- Upper chamber of an air isolator: its air carries a machine's corner, and a narrow passage to the chamber below damps the motion.
- Datum: the seat on the lower chamber, z up.
- Lower chamber: 240 mm outside, 190 mm bore, O-ring of 199 mm mean diameter, six M6 threads on a 225 mm circle.
- A piston of 190 mm has its crown at z = 62 and travels 6 mm down and 4 mm up. The rolling diaphragm round it needs a 9 mm gap.
- A stop ring seats at z = 90. Its pilot, 215.9 mm across, clamps the diaphragm's rim on a ledge 7 mm down.
- The same six screws pass through from above.
- Air up to 0.6 MPa, entering from below first. 48 a year.

Everything here is round and must be concentric, so I turn it from 6061-T6 and paint the outside.

The bore follows from piston and gap: 190 + 2 x 9 = 208 mm. A recess of 216 mm, 7 mm deep, takes the rim and centres the stop ring. The body is 240 mm across, flush with its neighbour, and a 4 mm spigot centres it there.

While the isolator fills, the lower chamber leads and can push the floor up with the full 0.6 MPa. At 12 mm thickness the edge sees 0.75 x 0.6 x 104² / 12² = 34 MPa, which is easy for this alloy. The passage is a 2 mm hole in the middle of the floor; damping is to be tested.

The tight place is between recess and screw holes, where 1.2 mm of wall remains, and 0.7 mm at the chamfered mouth. It lies outside the clamped rim, so it holds no pressure.

CAD program (FreeCAD, mm):

```python
"""Spring chamber. Its spigot centres it on the damping chamber; the diaphragm's rim lies in the recess at its mouth."""

import math
import FreeCAD as App
import Part
from FreeCAD import Vector

UP = Vector(0, 0, 1)


def polar(radius, angle):
    return radius * math.cos(math.radians(angle)), radius * math.sin(math.radians(angle))


def circle(diameter, count, start=0):
    return [polar(diameter / 2, start + 360 * k / count) for k in range(count)]


CLEARANCE = {3: 3.4, 4: 4.5, 5: 5.5, 6: 6.6, 8: 9, 10: 11, 12: 13.5, 16: 17.5}
LEAD_IN = 1
CHAMBER_SCREWS = circle(225, 6)
ISOLATOR_D = 240
SPRING_H = 90
DAMPER_BORE, SPRING_BORE, CHAMBER_FLOOR = 190, 208, 12
FLANGE_D = 216
FLANGE_SINK = 7
SPIGOT_H = 4
SPIGOT_PLAY = 0.1
RESTRICTOR_D = 2  # the drilling between the chambers, which damps the float


def drill(place, diameter, depth):
    return Part.makeCylinder(diameter / 2, depth, place - UP * depth)


def outline(points):
    """A face through points (u, v) or (u, v, corner radius)."""
    places = [Vector(p[0], 0, p[1]) for p in points]
    corners = []
    for k, point in enumerate(points):
        corner = places[k]
        if len(point) == 2:
            corners.append([corner])
            continue
        radius = point[2]
        back = (places[k - 1] - corner).normalize()
        ahead = (places[(k + 1) % len(places)] - corner).normalize()
        half = back.getAngle(ahead) / 2
        reach = radius / math.tan(half)
        middle = corner + (back + ahead).normalize() * (radius / math.sin(half) - radius)
        corners.append([corner + back * reach, middle, corner + ahead * reach])
    edges = []
    for last, corner in zip(corners[-1:] + corners[:-1], corners):
        edges.append(Part.LineSegment(last[-1], corner[0]).toShape())
        if len(corner) == 3:
            edges.append(Part.Arc(*corner).toShape())
    return Part.Face(Part.Wire(edges))


def turned(profile):
    """An outline (radius, z), revolved about z."""
    return outline(profile).revolve(Vector(0, 0, 0), UP, 360)


def disc(diameter, z, edge):
    """Both its edges are chamfered."""
    (low, high), radius = z, diameter / 2
    return turned([(0, low), (radius - edge, low), (radius, low + edge), (radius, high - edge), (radius - edge, high), (0, high)])


def lead_in(place, diameter, edge):
    """A 45 degree chamfer at the mouth of a bore."""
    return Part.makeCone(diameter / 2, diameter / 2 + edge, edge, place - UP * edge)


bore, recess, ledge = SPRING_BORE / 2, FLANGE_D / 2, SPRING_H - FLANGE_SINK
body = turned([(0, 0), (ISOLATOR_D / 2, 0, 2), (ISOLATOR_D / 2, SPRING_H), (recess, SPRING_H), (recess, ledge), (bore, ledge, 0.6),
               (bore, CHAMBER_FLOOR, 5), (0, CHAMBER_FLOOR)])
body = body.cut(lead_in(Vector(0, 0, SPRING_H), FLANGE_D, LEAD_IN / 2))
spigot = disc(DAMPER_BORE - SPIGOT_PLAY, (-SPIGOT_H, SPIGOT_H), LEAD_IN)
part = body.fuse(spigot).removeSplitter()

holes = [drill(Vector(0, 0, CHAMBER_FLOOR), RESTRICTOR_D, CHAMBER_FLOOR + SPIGOT_H)]
holes += [drill(Vector(x, y, SPRING_H), CLEARANCE[6], SPRING_H) for x, y in CHAMBER_SCREWS]

result = part.cut(holes).removeSplitter()
Part.show(result)
```
